Design the foot of a knee prosthesis's air damper. Origin: on the barrel's axis, level with the pivot; y forward, z up.

The pivot axis runs along x at y = 6. Two flanged bushes, 8 mm outside and 7 long under a 12 x 1 flange, have their outer faces at x = ±21.5. The barrel, 37 mm across, starts at z = 23 with a 34 mm sealing mouth up to 25.4, then an M33 x 1 thread to 30.5.

A spring cup, 24.9 mm across, slides inside. Its O-ring lands move between z = 22 and 30. A ring nut, 30 x 5 with 1 mm chamfers, sits at z = 16.8 and raises the cup. It must go in from behind, turn by key from there and bear 500 N. An M3 screw at z = 2, from behind, keeps the cup from turning.

Pivot load 675 N, 8 bar, wet. 200 a year.

The nut has to be captive yet reachable, so a slot 32 mm wide and 5.2 mm high runs right through from front to back. It gives the nut 0.2 mm of play. The slot's corners have a radius of about 2 mm, which the nut's chamfers clear, so the nut bears on flat faces.

What remains beside the slot is two pillars of 31 mm² each. The full 675 N gives them 11 MPa, and its 6 mm offset adds at most 35 MPa of bending. Above the slot, 8 mm of the 25 mm bore stays whole, and the cup's O-ring never leaves it.

The top has the M33 x 1 thread and an O-ring groove below it. The foot is a 33 mm ring with two ears, 14 mm wide and 16 high, that reach x = ±20.5 for the bush flanges. They join the ring with 3.3 mm radii. I turn the body from 6061-T6, then mill ears and slot.

CAD program (CadQuery, mm):

```python
"""Cylinder base."""

import math
import cadquery as cq

SET_BACK = 6  # the barrel's axis lies this far behind the pivot axis
STUB_D = 6
BARREL_D = 37
BARREL_FOOT = 23
BARREL_M = 33
STATIC_W = 2.2
STATIC_DEPTH = 1.2
BASE_FOOT, BASE_STEP, BASE_TOP, BASE_LOW_D, EAR_HALF, EAR_W, EAR_ROOT_R = -8, 8, 30, 33, 20.5, 14, 3.3
PIVOT_BUSH = (STUB_D, 8, 8)
DIAL_Z = 16.8
DIAL_T = 5
DIAL_PLAY = 0.2
DIAL_SLOT_W, DIAL_SLOT_R = 32, 2.05
CUP_D = 25
GUIDE_Z = 2
GUIDE_M = 3
LEAD, EASE = 0.5, 0.3  # lead-in chamfers, large and small


def seal_bore(thread):
    """Diameter of the mouth in which the O-ring behind a thread seals."""
    return thread + 1


def base_outside():
    r, root, groove = BARREL_M / 2, seal_bore(BARREL_M) / 2 - STATIC_DEPTH, BARREL_FOOT + STATIC_W
    return [
        (BARREL_D / 2, BASE_STEP),
        (BARREL_D / 2, BARREL_FOOT - EASE),
        (BARREL_D / 2 - EASE, BARREL_FOOT),
        (root, BARREL_FOOT),
        (root, groove),
        (r, groove),
        (r, BASE_TOP - 0.6),
        (r - 0.6, BASE_TOP),
    ]


def base_foot():
    """The base under its step: a ring with two ears for the pivot bushes."""
    height = BASE_STEP - BASE_FOOT
    plane = cq.Workplane("XY", origin=(0, 0, BASE_FOOT))
    ears = plane.center(0, SET_BACK).rect(2 * EAR_HALF, EAR_W).extrude(height).edges("|Z").fillet(1)
    return (
        plane.circle(BASE_LOW_D / 2)
        .extrude(height)
        .union(ears)
        .edges("|Z")
        .filter(lambda e: abs(math.hypot(e.Center().x, e.Center().y) - BASE_LOW_D / 2) < 0.01)
        .fillet(EAR_ROOT_R)
    )


def dial_slot():
    return (
        cq.Workplane("XY", origin=(0, 0, DIAL_Z + (DIAL_T + DIAL_PLAY) / 2))
        .box(DIAL_SLOT_W, 2 * BARREL_D, DIAL_T + DIAL_PLAY)
        .edges("|Y")
        .fillet(DIAL_SLOT_R)
    )


base = (
    cq.Workplane("XZ")
    .polyline([(0, BASE_STEP), *base_outside(), (0, BASE_TOP)])
    .close()
    .revolve(360, (0, 0), (0, 1))
    .union(base_foot())
)

cup = cq.Workplane("XY", origin=(0, 0, BASE_FOOT)).circle(CUP_D / 2).extrude(BASE_TOP - BASE_FOOT)
cup_mouth = cq.Solid.makeCone(CUP_D / 2, CUP_D / 2 + EASE, 2 * EASE, pnt=cq.Vector(0, 0, BASE_TOP - 2 * EASE))
base = base.cut(cup).cut(cq.Workplane(obj=cup_mouth)).cut(dial_slot())

pivot = cq.Workplane("YZ", origin=(0, SET_BACK, 0)).circle(PIVOT_BUSH[1] / 2).extrude(EAR_HALF, both=True)
base = base.cut(pivot).faces("<X or >X").edges("%CIRCLE").chamfer(LEAD)

guide = cq.Workplane("XZ", origin=(0, 0, GUIDE_Z)).circle(GUIDE_M / 2).extrude(BARREL_D)
result = base.cut(guide)
```
